Four of these rods hold the motor cover of a linear axis; that makes 12,000 a year. Each pulls the rear cap towards the housing with about 1.5 kN, and the cover between them is what must be squeezed.

Measure from the housing's face. There the rod screws into an M4 thread, 13.5 mm deep, after passing a 4.5 mm hole in a flange 4.5 mm thick, which it should also clamp. The cover ends at 132 mm, and the 6 mm cap lies on it. An M4 x 12 button-head screw comes through the cap into the rod.

The rod runs in a round port of 7.4 mm in the cover. It must be tightened with a common spanner before the cover goes on. The space is dry, but the rod should not rust in storage.

A spanner has to hold the rod, and the port is 7.4 mm wide. Hexagon bar of 6 mm across flats is 6.9 over its corners, so it does both without milling. Free-cutting 11SMnPb30 suits 12,000 turned and threaded pieces a year.

The hexagon is 127.3 mm long. From the flange at 4.5 mm it ends at 131.8, 0.2 mm short of the cover, so the cap bears on the cover and not on the rods.

The M4 stud is 15 mm long and puts 10.5 mm into the housing. A relief 3 mm in diameter and 1.6 wide behind its thread lets the shoulder seat flat. This is the weakest section: 1,500 / 7.07 = 212 MPa, which cold-drawn bar carries.

The other end is tapped M4, 10 mm deep, for the 6 mm of screw that passes the cap. Zinc plating prevents rust.

The model, in OpenSCAD:

```openscad
// Tie rod. Along z toward the cap, from its shoulder on the motor mount's flange, 4.5 mm from the housing's face.

$fn = 96;

COVER_L = 132;
PITCH = [[2, 0.4], [3, 0.5], [4, 0.7], [5, 0.8], [6, 1], [8, 1.25]];
MOUNT_RIM = 4.5;
// M4 at both ends; the stud passes through the mount
TIE_AF = 6;
TIE_THREAD = 10;
TIE_STUD = 15;
// behind the stud's thread
TIE_RELIEF_D = 3;
TIE_RELIEF = 1.6;
TIE_L = COVER_L - MOUNT_RIM - 0.2;  // so that the cap bears on the cover
eps = 0.01;

// A blind hole from z = 0 down, with the drill's point.
module drilled(d, depth, point = 140) {
    rotate_extrude()
        polygon([
            [0, eps],
            [0, -depth - d / 2 / tan(point / 2)],
            [d / 2, -depth],
            [d / 2, eps]
        ]);
}

// A blind thread from z = 0 down, drilled three pitches deeper.
module tapped(d, depth) {
    pitch = lookup(d, PITCH);
    drilled(d - pitch, depth + 3 * pitch);
    translate([0, 0, -depth])
        cylinder(d = d, h = depth + eps);
}

root = TIE_RELIEF_D / 2;
crest = 4 / 2;

difference() {
    union() {
        linear_extrude(TIE_L)
            circle(r = TIE_AF / 2 / cos(30), $fn = 6);
        // the stud, with its thread relief
        rotate_extrude()
            polygon([
                [0, -TIE_STUD],
                [root, -TIE_STUD],
                [crest, crest - root - TIE_STUD],
                [crest, -TIE_RELIEF],
                [root, -TIE_RELIEF],
                [root, eps],
                [0, eps]
            ]);
    }
    translate([0, 0, TIE_L])
        tapped(4, TIE_THREAD);
}
```
